An air muscle that straightens the knee hangs from the thigh shell of a leg orthosis, and this piece holds its upper end away from the leg. It sits on a flat pad and is held by two M4 screws, 32 mm apart one above the other. Measured from the upper screw and the pad's face, the muscle's 9 mm pull sleeve runs parallel to the pad, 57 mm out, and must slide freely. A load-cell seat with a 13 mm hub rests on top, 23 mm above the upper screw; its rim is 41 mm across. The pull is 460 N, downward. Sweat reaches it, and six are needed a year.

The load is a plain cantilever: 460 N on a lever of 54.5 mm to the middle of the upright leg. An angle from 16 x 5 mm strip does it with one bend.

The weakest section is at the upper screw hole, where 11.5 mm of width is left: 460 x 54.5 / (11.5 x 5² / 6) = 523 MPa. Annealed stainless would yield, so I use 420, laser-cut and bent soft with an 8 mm inside radius, then hardened to 48 HRC.

The sleeve's hole is 9.6 mm, which leaves 0.3 mm all round and 3.2 mm of steel at each side. The flange reaches 77 mm, just inside the seat's rim. The leg is 64 mm long and ends 9 mm below the lower screw, to press on the pad there. Two 5.5 mm holes lie in the flange nearer the leg. The free corners are rounded to 2 mm.

CAD program (CadQuery, mm):

```python
"""Extensor bracket. x runs up the upright leg from its lower end, z out from the pad's face; the upper screw is at x = 41."""

import cadquery as cq

CLEARANCE = {4: 4.5, 5: 5.5, 6: 6.6}
END_CORNER = 2
BRACKET_W, BRACKET_T, BRACKET_R = 16, 5, 8
EXTENSOR_BRACKET = (64, 77, (23, 55), (28, 42), 57)
CELL_BORE = 9.6


def round_ended(t, r, leg, reach, width):
    """A bent strip with the corners of its ends rounded."""
    return (
        cq.Workplane("XZ")
        .lineTo(leg - r - t, 0)
        .tangentArcPoint((leg, r + t), relative=False)
        .lineTo(leg, reach)
        .lineTo(leg - t, reach)
        .lineTo(leg - t, r + t)
        .tangentArcPoint((leg - r - t, t), relative=False)
        .lineTo(0, t)
        .close()
        .extrude(width / 2, both=True)
        .edges("(|Z and <X) or (|X and >Z)")
        .fillet(END_CORNER)
    )


screw = 4

leg, reach, screws, spares, rod = EXTENSOR_BRACKET

screw_holes = (
    cq.Workplane("XY")
    .pushPoints([(leg - down, 0) for down in screws])
    .circle(CLEARANCE[screw] / 2)
    .extrude(BRACKET_T)
)

flange = cq.Workplane("YZ", origin=(leg - BRACKET_T, 0, 0))
spare_holes = (
    flange.pushPoints([(0, out) for out in spares])
    .circle(CLEARANCE[5] / 2)
    .extrude(BRACKET_T)
)
rod_hole = flange.center(0, rod).circle(CELL_BORE / 2).extrude(BRACKET_T)

result = (
    round_ended(BRACKET_T, BRACKET_R, leg, reach, BRACKET_W)
    .cut(screw_holes)
    .cut(spare_holes)
    .cut(rod_hole)
)
```
